Each mirror motor in a laser scan head is turned by hand until the beam is centred, then must never move again. This part holds it. Datum: motor axis, on the face of the block that the motor plugs into.
- The motor's steel shell is 27.97 mm in diameter and stands 19 mm out of the block.
- Beyond that, the motor widens to 40 mm across, and it is already fitted when the screws go in.
- The block has M4 threads at x = 22, y = ±9.5.
- The motor's reaction torque peaks at 0.17 N m, back and forth.
- The shell holds a potted coil, so it must be gripped evenly and not dented.
- Fifty a year.

The grip needed is small: 0.17 N m at a 14 mm radius is 12 N of friction. Even pressure matters more, so I use a ring with one slit and not a set screw, which would dent the shell.

It is milled from 6061-T6, 10 mm thick, and bored to 28 mm while still closed; the 3 mm slit is cut last, so the bore stays round. The ring is 4 mm thick at its sides, where it must flex. One M4 pinch screw crosses the slit at x = -21, through one ear and into a thread in the other.

Both fixing screws sit on the far side from the slit, at x = 22. The slit side stays free, so the pinch still closes after the clamp is screwed down. Their heads end 5 mm below the wide part of the motor, and a key passes just beside it. The part is tumbled and left bare.

CAD program (FreeCAD, mm):

```python
"""Motor clamp."""

import FreeCAD as App
import Part
from FreeCAD import Vector

CLEARANCE = {2: 2.4, 2.5: 2.9, 3: 3.4, 4: 4.5, 5: 5.5, 6: 6.6}
LEAD_IN = 0.3
DOWN = Vector(0, 0, -1)
BACK = Vector(0, 1, 0)
FRONT = Vector(0, -1, 0)


def clear(m, spots, way, length):
    return [Part.makeCylinder(CLEARANCE[m] / 2, length, Vector(*spot), way) for spot in spots]


def at_height(spots, z):
    return [(x, y, z) for x, y in spots]


def prism(points, length):
    """A polygon on the XY plane, extruded upwards. Each corner (x, y, r) is rounded."""
    corners = [Vector(x, y, 0) for x, y, radius in points]
    solid = Part.Face(Part.makePolygon(corners + corners[:1])).extrude(Vector(0, 0, length))
    for x, y, radius in points:
        middle = Vector(x, y, length / 2)
        edges = [e for e in solid.Edges if e.CenterOfMass.distanceToPoint(middle) < 1e-4]
        solid = solid.makeFillet(radius, edges)
    return solid


SHELL_D = 28
CLAMP_T = 10
CLAMP_SIDE = 18
CLAMP_BACK = 27
CLAMP_NOSE = 26
CLAMP_EAR = 10
CLAMP_SLIT = 3
CLAMP_SCREWS = [(22, -9.5), (22, 9.5)]
PINCH_X = -21
CLAMP_HALF = [(CLAMP_BACK, CLAMP_SIDE, 5), (-8, CLAMP_SIDE, 5), (-16, CLAMP_EAR, 4), (-CLAMP_NOSE, CLAMP_EAR, 1)]
CLAMP_OUTLINE = [*CLAMP_HALF, *[(x, -y, r) for x, y, r in reversed(CLAMP_HALF)]]
CLAMP_HOLES = clear(4, at_height(CLAMP_SCREWS, CLAMP_T), DOWN, CLAMP_T)
CLAMP_PINCH = clear(4, [(PINCH_X, -CLAMP_EAR, CLAMP_T / 2)], BACK, CLAMP_EAR - CLAMP_SLIT / 2)
# M4, at its nominal diameter
CLAMP_THREAD = Part.makeCylinder(4 / 2, CLAMP_EAR - CLAMP_SLIT / 2, Vector(PINCH_X, CLAMP_EAR, CLAMP_T / 2), FRONT)

clamp = prism(CLAMP_OUTLINE, CLAMP_T)
clamp = clamp.cut(Part.makeBox(CLAMP_NOSE, CLAMP_SLIT, CLAMP_T, Vector(-CLAMP_NOSE, -CLAMP_SLIT / 2, 0)))

bore = Part.makeCylinder(SHELL_D / 2, CLAMP_T)
lead_in = Part.makeCone(SHELL_D / 2, SHELL_D / 2 + LEAD_IN, LEAD_IN, Vector(0, 0, CLAMP_T - LEAD_IN))
for hole in [bore, lead_in, *CLAMP_HOLES, *CLAMP_PINCH, CLAMP_THREAD]:
    clamp = clamp.cut(hole)

result = clamp
Part.show(result)
```
